This is the threaded coupling of an M8 cable plug. It turns on the plug's plastic contact carrier and pulls it into the socket. The datum is the plug's mouth, with distances running back from it.

- Socket: M8 x 1 inside thread; give at least 5 mm of outside thread from the mouth.
- Carrier: Ø6.2 from 0 to 9, then a shoulder down to a Ø5.4 shank.
- The coupling must push on that shoulder, turn freely and slide back 2 mm while the pins are entered.
- A fixed grip starts at 15 and stops the slide.
- It is fitted from behind, over the shank.
- A soft collar will be moulded round it from 6 back, and must neither slip nor come off.
- Tightening torque up to 0.4 N m, which gives 200 N of pull.
- Coolant; 50,000 a year.

The thread's root, about Ø6.77, and the Ø6.2 carrier leave under 0.3 a side. A 6.3 bore gives 0.05 of play and a 0.24 wall under the thread. There, 200 N / 4.9 mm² = 41 MPa, which brass carries easily. C360 cuts cleanly at such a wall, and nickel protects it.

The bore is 9 deep. Behind it, a lip bored 5.55 runs on the shank and bears on the shoulder. The sleeve is 13 long, so it can slide exactly 2 before it meets the grip at 15.

A groove, Ø7.2 and 1.1 wide, starts at 9.5. It lies over the lip, where 0.825 of wall remains, and keys the collar lengthways. The land behind it, from 10.6 to 13, has a straight knurl to take the torque: 50 teeth of 0.5 pitch, 0.2 deep. On a smooth land the collar could slip, as 0.4 N m is 100 N at Ø8 and only friction would hold it. The collar fills the knurl, whose flanks give 50 x 0.2 x 2.4 = 24 mm². That makes about 4 MPa, little for a moulded TPU, and the fingers that turn the collar also press it into the teeth.

The part is turned from bar. The knurl is rolled before the bore is cut, on a land first turned to about Ø7.85, so that its crests rise to 8. The front edge has a 0.3 chamfer to start the thread.

The part in OpenSCAD (millimetres):

```openscad
// Sleeve.

$fn = 96;

THREAD_D = 8;
SLEEVE_L = 13;
SLEEVE_BORE = 6.3;
SLEEVE_CHAMFER = 0.3;
SHANK_D = 5.4;
LIP_BORE = SHANK_D + 0.15;
SHOULDER_AT = 9;  // the sleeve's lip drives the carrier into the socket by its shoulder
ANCHOR_D = 7.2;  // groove that the collar fills, a knurl behind it
ANCHOR_AT = 9.5;
ANCHOR_W = 1.1;
KNURL_TEETH = 50;  // straight, 0.5 pitch: they carry the tightening torque
KNURL_DEPTH = 0.2;
eps = 0.01;

module sleeve() {
    difference() {
        union() {
            cylinder(h = SLEEVE_CHAMFER, r1 = THREAD_D / 2 - SLEEVE_CHAMFER, r2 = THREAD_D / 2);
            translate([0, 0, SLEEVE_CHAMFER])
                cylinder(h = SLEEVE_L - SLEEVE_CHAMFER, d = THREAD_D);
        }

        // anchor groove
        rotate_extrude()
            translate([ANCHOR_D / 2, ANCHOR_AT])
                square([THREAD_D - ANCHOR_D, ANCHOR_W]);

        // knurl from the groove to the rear end, with 90 degree grooves
        translate([0, 0, ANCHOR_AT + ANCHOR_W - eps])
            linear_extrude(height = SLEEVE_L - ANCHOR_AT - ANCHOR_W + 2 * eps)
                for (i = [0 : KNURL_TEETH - 1])
                    rotate(i * 360 / KNURL_TEETH)
                        polygon([[THREAD_D / 2 - KNURL_DEPTH, 0],
                                 [THREAD_D / 2 + eps, -KNURL_DEPTH - eps],
                                 [THREAD_D / 2 + eps, KNURL_DEPTH + eps]]);

        // bore up to the shoulder, then through the lip
        translate([0, 0, -eps])
            cylinder(h = SHOULDER_AT + eps, d = SLEEVE_BORE);
        translate([0, 0, -eps])
            cylinder(h = SLEEVE_L + 2 * eps, d = LIP_BORE);
    }
}

sleeve();
```
